Grippers bolt to this flange at the end of a robot that carries 50 kg, with up to 206 N m of tilting moment and 390 N m of peak torque about the flange's axis. Its front must follow ISO 9409-1-100-6-M8: a 125 mm rim, a 63 mm centring recess, six M8 threads on a 100 mm circle and an 8 mm pin hole on that circle midway between two of them. Its back, 16 mm behind, seats on a reducer with a 40 mm pilot 4 mm high, a 5 mm dowel 7 mm high at 26 mm radius and six M8 threads on an 80 mm circle (one lies 15° anticlockwise from the dowel, seen from the front), where a 60 mm O-ring must be covered; coolant reaches it, tools are changed often, and 1,500 are needed each year.

Tools come and go, so the threads and the centring recess must last. I turn the flange from C45, then drill, tap and ream it, mill the dowel's slot, and blacken and oil it against rust.

The difficulty is fitting two screw circles only 10 mm apart in radius. I turn the reducer's six screws 15° from the tool threads. Each then lies equally far from a thread and from the pin hole's line, with about 4.4 mm of steel between the holes.

Those heads must not touch the tool. They are sunk and bear 7 mm from the back, so an 8 mm head ends 1 mm below the front face. With 17 kN of preload each and a friction of 0.12 they hold about 490 N m, against 390. That takes dry faces: oil can bring the friction down to 0.08 and the hold to about 330 N m, so the flange's back and the reducer's face are degreased before they are bolted together.

The 63 mm recess is 6 mm deep. Behind it 10 mm of steel stays round a 30 mm hole, enough for the pilot bore and for the dowel's blind slot, which points at the axis because the pilot does the centring.

CAD program (build123d, mm):

```python
"""Tool flange. Its back lies on z = 0, and its front, which takes the tool, on z = 16."""

import math
from collections import namedtuple
from build123d import *

def record(name, needed, **optional):
    return namedtuple(name, [*needed.split(), *optional], defaults=optional.values())


class Fit(float):
    """A diameter that fits, seals or carries a bearing."""


def polar(radius, angle, centre=(0, 0)):
    return centre[0] + radius * math.cos(math.radians(angle)), centre[1] + radius * math.sin(math.radians(angle))


def ring(circle, count, start=None):
    return [polar(circle / 2, (180 / count if start is None else start) + k * 360 / count) for k in range(count)]


def oblong(u0, u1, v0, v1, radius=0):
    return [(u0, v0, radius), (u1, v0, radius), (u1, v1, radius), (u0, v1, radius)]


def centred(width, height, radius=0, at=(0, 0)):
    return oblong(at[0] - width / 2, at[0] + width / 2, at[1] - height / 2, at[1] + height / 2, radius)


def swapped(points):
    return [(v, u, *rest) for u, v, *rest in points[::-1]]


def top(z, x=0, y=0): return Plane((x, y, z), (1, 0, 0), (0, 0, 1))


def front(x, y=0, z=0): return Plane((x, y, z), (0, 1, 0), (1, 0, 0))


def left(y, x=0, z=0): return Plane((x, y, z), (0, 0, 1), (0, 1, 0))


def flipped(plane): return Plane(plane.origin, plane.x_dir, -plane.z_dir)


def spun(plane, angle): return Plane(plane.location * Rot(0, 0, angle))


Screws = record("Screws", "size length grip points", kind="ISO4762")
Round = record("Round", "outer", inner=(), start=0, groove=None, mouths=(0, 0), nose=None, ramp=None)  # steps (diameter, where it ends); groove (diameter, start, width); funnels at the bore's ends; taper (drop, run) at the far end; taper (step, drop, run) where that step begins
Reducer = record("Reducer", "ratio outside flange body pilot spigot height carrier nose bore seal face_seal dowel case_screws out_screws torque tilt grams")
DRAFT = 1
STOCK = 3
LEAD_IN = 0.5
RUN_OUT = 0.5  # what a reamer leaves at the floor of a blind seat
EDGE_BREAK = 0.5  # on cut edges that a hand meets
BACKLASH = 0.1
PRESSURE_ANGLE = 20
PITCH = {3: 0.5, 4: 0.7, 5: 0.8, 6: 1, 8: 1.25, 10: 1.5, 12: 1.75, 16: 2}
TAP_DRILL = {3: 2.5, 4: 3.3, 5: 4.2, 6: 5, 8: 6.8, 10: 8.5, 12: 10.2, 16: 14}
CLEARANCE = {3: 3.4, 4: 4.5, 5: 5.5, 6: 6.6, 8: 9, 10: 11, 12: 13.5, 16: 17.5}
CAP_HEAD = {3: (5.5, 2.5), 4: (7, 3), 5: (8.5, 4), 6: (10, 5), 8: (13, 6), 10: (16, 8), 12: (18, 10), 16: (24, 14)}  # ISO 4762: head, key
KEYS = {3: (3, 1.8), 4: (4, 2.5), 5: (5, 3), 6: (6, 3.5), 8: (7, 4)}  # DIN 6885: height, depth in the shaft
J2_ARM_ANGLES = [60 + k * 240 / 9 for k in range(10)]  # the cable way takes the top of the circle
J5_BODY_ANGLES = [90 + side * angle for side in (1, -1) for angle in (7, 21, 35, 55, 69, 83, 97, 111)]
REDUCERS = {
    "J1": Reducer(ratio=35, outside=344, flange=52, body=332, pilot=280, spigot=8, height=62, carrier=250, nose=130, bore=62, seal=(284, 3), face_seal=(140, 3), dowel=(10, 100, 0),
                  case_screws=Screws(12, 55, 37, ring(310, 12, 0)), out_screws=Screws(16, 65, 42, ring(200, 8)),
                  torque=(2548, 6370), tilt=8820, grams=(17000, 23000, 2400)),  # N m rated and to start or stop; N m on the main bearings in service; case, carrier, input
    "J2": Reducer(ratio=129, outside=320, flange=22, body=268, pilot=272, spigot=10, height=86, carrier=236, nose=110, bore=0, seal=(274, 2), face_seal=(160, 3), dowel=(10, 98, 0),
                  case_screws=Screws(12, 50, 22, ring(296, 16)), out_screws=Screws(16, 55, 30, [polar(98, a) for a in J2_ARM_ANGLES]), torque=(3136, 7840), tilt=7056, grams=(15000, 29000, 800)),
    "J3": Reducer(ratio=37, outside=250, flange=44, body=208, pilot=200, spigot=12, height=50, carrier=176, nose=84, bore=48, seal=(204, 2), face_seal=(90, 2), dowel=(8, 58, 0),
                  case_screws=Screws(10, 50, 32, ring(228, 12)), out_screws=Screws(10, 35, 20, ring(116, 12)), torque=(1176, 2940), tilt=2450, grams=(8300, 10000, 1200)),
    "J4": Reducer(ratio=37, outside=184, flange=72, body=146, pilot=146, spigot=5, height=78, carrier=132, nose=60, bore=42, seal=(148, 1.5), face_seal=(64, 2), dowel=(6, 42, 0),
                  case_screws=Screws(8, 70, 56, ring(164, 12)), out_screws=Screws(8, 35, 22, ring(84, 12)), torque=(265, 662), tilt=2450, grams=(6200, 4500, 1200)),
    "J5": Reducer(ratio=48, outside=167, flange=10, body=145, pilot=130, spigot=2, height=46, carrier=116, nose=62, bore=0, seal=(136, 2), face_seal=(70, 2), dowel=(6, 0, -48),
                  case_screws=Screws(5, 25, 15, ring(157, 12)), out_screws=Screws(6, 35, 25, [polar(48, a) for a in J5_BODY_ANGLES]), torque=(245, 612), tilt=784, grams=(2300, 3700, 200)),
    "J6": Reducer(ratio=65, outside=144, flange=16, body=120, pilot=106, spigot=3, height=50, carrier=100, nose=40, bore=0, seal=(110, 2), face_seal=(60, 2), dowel=(5, 26, 0),
                  case_screws=Screws(5, 25, 16, ring(132, 12)), out_screws=Screws(8, 20, 7, ring(80, 6, 15)), torque=(167, 412), tilt=882, grams=(1700, 3000, 80)),
}
NOSE, DOWEL_LENGTH, DOWEL_SLOT = 4, 14, (2, 0.02)  # a carrier's pilot and pin; the pin's slot is so much longer and wider than it
FLANGE = Round([(Fit(125), 16)], [(Fit(REDUCERS["J6"].nose), 5), (30, 10), (Fit(63), 16)])  # ISO 9409-1-100-6-M8
TOOL_SCREWS = Screws(8, 35, 24, ring(100, 6, 0))
TOOL_PIN = (8, *polar(50, 30))


def grown(corners, by):
    """The outline moved outward all round."""
    out = []
    for a, b, c in zip(corners[-1:] + corners[:-1], corners, corners[1:] + corners[:1]):
        u, v = (Vector(*q[:2]) - Vector(*p[:2]) for p, q in ((a, b), (b, c)))
        u, v = u.normalized(), v.normalized()
        point = Vector(*b[:2]) + Vector(u.Y + v.Y, -u.X - v.X) * (by / (1 + u.dot(v)))
        out.append((point.X, point.Y, b[2] and max(b[2] + math.copysign(1, u.cross(v).Z) * by, 2)))
    return out


def blends(corners):
    """Start, middle and end of the arc at each corner."""
    out = []
    for a, b, c in zip(corners[-1:] + corners[:-1], corners, corners[1:] + corners[:1]):
        corner, radius = Vector(*b[:2]), b[2]
        u, v = (Vector(*a[:2]) - corner).normalized(), (Vector(*c[:2]) - corner).normalized()
        half = math.acos(max(u.dot(v), -1)) / 2
        run = radius / math.tan(half)
        out.append((corner + u * run, corner + (u + v).normalized() * (radius / math.sin(half) - radius), corner + v * run) if radius else (corner,) * 3)
    return out


def sketch(corners, plane=Plane.XY):
    arcs, edges = blends([(*c, 0)[:3] for c in corners]), []
    for (start, middle, end), (following, _, _) in zip(arcs, arcs[1:] + arcs[:1]):
        if (end - start).length > 1e-6:
            edges.append(Edge.make_three_point_arc(start, middle, end))
        if (following - end).length > 1e-6:
            edges.append(Edge.make_line(end, following))
    return Face(Wire(edges)).moved(plane.location)


ACROSS = {"x": front(0), "y": left(0), "z": top(0)}


def across(axis):
    return ACROSS[axis] if isinstance(axis, str) else axis


def drafted(height):
    """How far a cast wall leans in over a height."""
    return abs(height) * math.tan(math.radians(DRAFT))


def levels(start, end, parting):
    """Heights of a drafted body's sections, and how far each lies inside the outline at the parting."""
    if parting is None:
        return [(start, 0), (end, 0)]
    widest = min(max(parting, start), end)
    return [(h, drafted(h - widest)) for h in sorted({start, widest, end})]


def slab(axis, corners, start, end, parting=None, edges=(0, 0)):
    """An outline extruded along an axis, with draft from the parting and rounded edges at its two ends."""
    plane, corners = across(axis), swapped(corners) if isinstance(axis, str) and axis == "y" else corners
    with BuildPart() as body:
        if parting is None:
            extrude(sketch(corners, plane.offset(start)), end - start, dir=plane.z_dir)
        else:
            loft([sketch(grown(corners, -lean), plane.offset(h)) for h, lean in levels(start, end, parting)], ruled=True)
        for height, radius in zip((start, end), edges):
            if radius:
                fillet([e for e in body.edges() if abs(plane.to_local_coords(e @ 0.5).Z - height) < 1e-4], radius)
    return body.part


def spindle(axis, profile, at=(0, 0)):
    """A closed profile (radius, height, blend) revolved about an axis."""
    plane = across(axis)
    centre = plane.from_local_coords(at)
    with BuildPart() as body:
        revolve(sketch(profile, Plane(centre, plane.x_dir, -plane.y_dir)), Axis(centre, plane.z_dir))
    return body.part


def drum(axis, diameter, start, end, at=(0, 0), parting=None, edges=(0, 0)):
    side = [(diameter / 2 - lean, h, {start: edges[0], end: edges[1]}.get(h, 0)) for h, lean in levels(start, end, parting)]
    return spindle(axis, [(0, start), *side, (0, end)], at)


def stepped(steps, start, outside, mouths=(0, 0)):
    """Radius and height along a row of steps, with a lead-in on every edge that stands out."""
    way, points = 1 if outside else -1, []
    for k, (diameter, end) in enumerate(steps):
        r, begin = diameter / 2, steps[k - 1][1] if k else start
        before = (mouths[0] or LEAD_IN) if k == 0 else LEAD_IN * (way * (diameter - steps[k - 1][0]) > 3 * LEAD_IN)
        after = (mouths[1] or LEAD_IN) if k == len(steps) - 1 else LEAD_IN * (way * (diameter - steps[k + 1][0]) > 3 * LEAD_IN)
        points += [(r - way * before, begin), (r, begin + before)] if r and before else [(r, begin)]
        points += [(r, end - after), (r - way * after, end)] if r and after else [(r, end)]
    return points


def turned(piece):
    inner = piece.inner or [(0, piece.outer[-1][1])]
    outside = stepped(piece.outer, piece.start, True)
    if piece.nose:
        (diameter, end), (drop, run) = piece.outer[-1], piece.nose
        outside[-2:] = [(diameter / 2, end - run), (diameter / 2 - drop, end)]
    if piece.ramp:
        step, drop, run = piece.ramp
        r, begin = piece.outer[step][0] / 2, piece.outer[step - 1][1]
        edge = outside.index((r - LEAD_IN, begin))
        outside[edge:edge + 2] = [(r - drop, begin), (r, begin + run)]
    with BuildPart() as body:
        add(spindle("z", outside + stepped(inner, piece.start, False, piece.mouths)[::-1]))
        if piece.groove:
            diameter, start, width = piece.groove
            remove(drum("z", diameter, start, start + width))
    return body.part


def remove(*bodies):
    add(list(bodies), mode=Mode.SUBTRACT)


Seat = record("Seat", "name plane diameter", depth=0, fit=False, inner=0, above=STOCK + 1)  # a round face or bore
Holes = record("Holes", "name plane points diameter depth", thread=0, tapped=0, flat=False, reamed=False, above=0, pitch=0)  # pitch: of a fine thread
Groove = record("Groove", "name plane diameter depth width", cutter=20, outside=False, lines=(), approach=25)  # cut sideways with a disc
Slot = record("Slot", "name plane length width depth", fit=False)
Chamfer = record("Chamfer", "name plane", diameter=0, outlines=())  # breaks the outer edge of a cut face; its outlines may overlap
DRILL_POINT = 140


def tapped(name, plane, screws, through=0):
    pitch = PITCH[screws.size]
    thread = through + 2 * pitch if through else screws.length - screws.grip + 1.5 * pitch
    thread = math.ceil(2 * thread + 0.1) / 2
    return Holes(name, plane, screws.points, TAP_DRILL[screws.size], thread + math.ceil(3 * pitch + 0.1) / 2, screws.size, thread)


def passed(name, plane, screws, sunk=0):
    """Clearance holes from the plane that the heads bear on, spot-faced or counterbored from sunk above it."""
    holes = [Holes(name, plane, screws.points, CLEARANCE[screws.size], screws.grip + 1, above=sunk)]
    return holes + [Holes(f"{name} heads", plane, screws.points, CAP_HEAD[screws.size][0] + 1, 0, flat=True, above=sunk)] * bool(sunk)


def dowelled(plane, dowel, depth=DOWEL_LENGTH / 2 + 1):
    return Holes("dowel", plane, [dowel[1:]], dowel[0], depth, reamed=True)


def dowel_slot(plane, diameter, at):
    """The pilot centres a carrier. Its pin only keeps it from turning, so it lies in a slot that points at the axis."""
    centre, (longer, wider) = plane.from_local_coords(at), DOWEL_SLOT
    return Slot("dowel slot", Plane(centre, centre - plane.origin, plane.z_dir), diameter + longer, diameter + wider, DOWEL_LENGTH / 2 + 1, True)


def hole_profile(holes):
    r = holes.diameter / 2
    point = 0 if holes.flat else r / math.tan(math.radians(DRILL_POINT / 2))
    mouth = [(r, -holes.tapped), (holes.thread / 2, -holes.tapped), (holes.thread / 2, holes.above)] if holes.thread else [(r, holes.above)]
    step = [(r - RUN_OUT / 2, -holes.depth), (r - RUN_OUT / 2, RUN_OUT - holes.depth), (r, RUN_OUT - holes.depth)]
    return [(0, -holes.depth - point), *(step if holes.flat and holes.reamed else [(r, -holes.depth)]), *mouth, (0, holes.above)]


def chips(cut):
    """The solids that a machined feature takes away."""
    if isinstance(cut, Holes):
        return [spindle(cut.plane, hole_profile(cut), at) for at in cut.points]
    if isinstance(cut, Seat):
        r, inner = cut.diameter / 2, cut.inner / 2
        wall = [(r, -LEAD_IN), (r + LEAD_IN, 0), (inner, 0)] if cut.fit else [(r, cut.above), (inner, cut.above)]
        return [spindle(cut.plane, [(inner, -cut.depth), (r, -cut.depth), *wall])]
    if isinstance(cut, Slot):
        return [slab(cut.plane, centred(cut.length, cut.width, cut.width / 2), -cut.depth, 1)]
    if isinstance(cut, Chamfer):
        r, flank = cut.diameter / 2, ((EDGE_BREAK, -2 * EDGE_BREAK), (-2 * EDGE_BREAK, EDGE_BREAK))
        (_, low), (_, high) = flank
        if r:
            return [spindle(cut.plane, [*[(r + out, height) for out, height in flank], (r + 1, high), (r + 1, low)])]
        first, *others = [slab(cut.plane, grown(outline, 1), low, high) for outline in cut.outlines]
        kept = [Solid.make_loft([sketch(grown(outline, out), cut.plane.offset(height)).outer_wire() for out, height in flank], ruled=True) for outline in cut.outlines]
        return [first + others - kept]
    if isinstance(cut, Groove):
        r, low, high = cut.diameter / 2, -cut.depth - cut.width, -cut.depth
        if cut.lines:
            return [slab(spun(cut.plane, angle), centred(cut.cutter, cut.cutter + run, cut.cutter / 2, (r + cut.cutter / 2, 0)), low, high) for angle, run in cut.lines]
        return [spindle(cut.plane, oblong(*((r, r + cut.cutter) if cut.outside else (0, r)), low, high))]
    face = slab(cut.plane, cut.outline, -cut.depth, cut.above)
    return [face - slab(cut.plane, grown(cut.outline, -cut.width), -cut.depth - 1, cut.above + 1) if cut.width else face]


def machine(cuts):
    for cut in cuts:
        add(chips(cut), mode=Mode.SUBTRACT, clean=False)


def carrier_seat(joint, plane, face, sunk):
    """Face, pilot bore, dowel slot and screw holes for a reducer's carrier."""
    r = REDUCERS[joint]
    seat = flipped(plane.offset(r.height))
    faces = [Seat(f"{joint} carrier face", seat, face), Seat(f"{joint} carrier pilot", seat, r.nose, NOSE + 1, True)] * bool(face)
    return [*faces, dowel_slot(seat, r.dowel[0], (r.dowel[1], -r.dowel[2])), *passed(f"{joint} carrier screws", plane.offset(r.height + r.out_screws.grip), r.out_screws, sunk)]


def half_gap(module, count, backlash, r):
    """Half the angle between two involute flanks at a radius, in radians."""
    angle = math.radians(PRESSURE_ANGLE)
    base = module * count / 2 * math.cos(angle)
    roll = math.acos(base / max(r, base))
    return (math.pi / 2 + backlash) / count + math.tan(roll) - roll - math.tan(angle) + angle


def tooth_gap(module, count, backlash):
    """The gap between two involute teeth, about the x axis."""
    root, beyond = module * (count / 2 - 1.25), module * (count / 2 + 1.15)
    upper = [Vector(polar(r, math.degrees(half_gap(module, count, backlash, r)))) for r in (root + (beyond - root) * k / 6 for k in range(7))]
    lower = [Vector(p.X, -p.Y) for p in upper]
    peak = Vector(beyond + module, 0)
    return Face(Wire([Edge.make_spline(lower), Edge.make_line(lower[-1], peak), Edge.make_line(peak, upper[-1]),
                      Edge.make_spline(upper[::-1]), Edge.make_three_point_arc(upper[0], (root, 0), lower[0])]))


def broach_outline(spline):
    """The section of the broach for an inside spline, one of its teeth centred on the x axis."""
    module, count = spline.module, spline.count
    flank = [(r, 180 / count - math.degrees(half_gap(module, count, 0, r))) for r in (module * (count / 2 + height) for height in (-1.1, -0.4, 0.4, 1.15))]
    tooth = [(r, -angle) for r, angle in flank] + flank[::-1]
    return [polar(r, angle + k * 360 / count) for k in range(count) for r, angle in tooth]


def hob(teeth, backlash=BACKLASH):
    """Spur teeth, one of them centred on the x axis."""
    gap = Solid.extrude(tooth_gap(teeth.module, teeth.count, backlash / teeth.module).moved(Pos(0, 0, teeth.start)), (0, 0, teeth.end - teeth.start))
    with PolarLocations(0, teeth.count, 180 / teeth.count):
        add(gap, mode=Mode.SUBTRACT, clean=False)


def keyway_reach(bore, width):
    height, depth = KEYS[width]
    return bore / 2 + height - depth + 0.3


def keyway(bore, width, start, end):
    return slab("z", oblong(0, keyway_reach(bore, width), -width / 2, width / 2), start, end)


FLANGE_CUTS = [*carrier_seat("J6", top(-REDUCERS["J6"].height), 0, 10), tapped("tool threads", top(FLANGE.outer[0][1]), TOOL_SCREWS, FLANGE.outer[0][1]), dowelled(top(FLANGE.outer[0][1]), TOOL_PIN)]
piece = FLANGE
cuts = FLANGE_CUTS
teeth = None
key = None
spline = None

with BuildPart() as part:
    add(turned(piece))
    if key:
        remove(keyway(*key, piece.start, piece.outer[-1][1]))
    if spline:
        remove(slab("z", broach_outline(spline), spline.start, spline.end))
    machine(cuts)
    if teeth:
        hob(teeth)

result = part.part
```
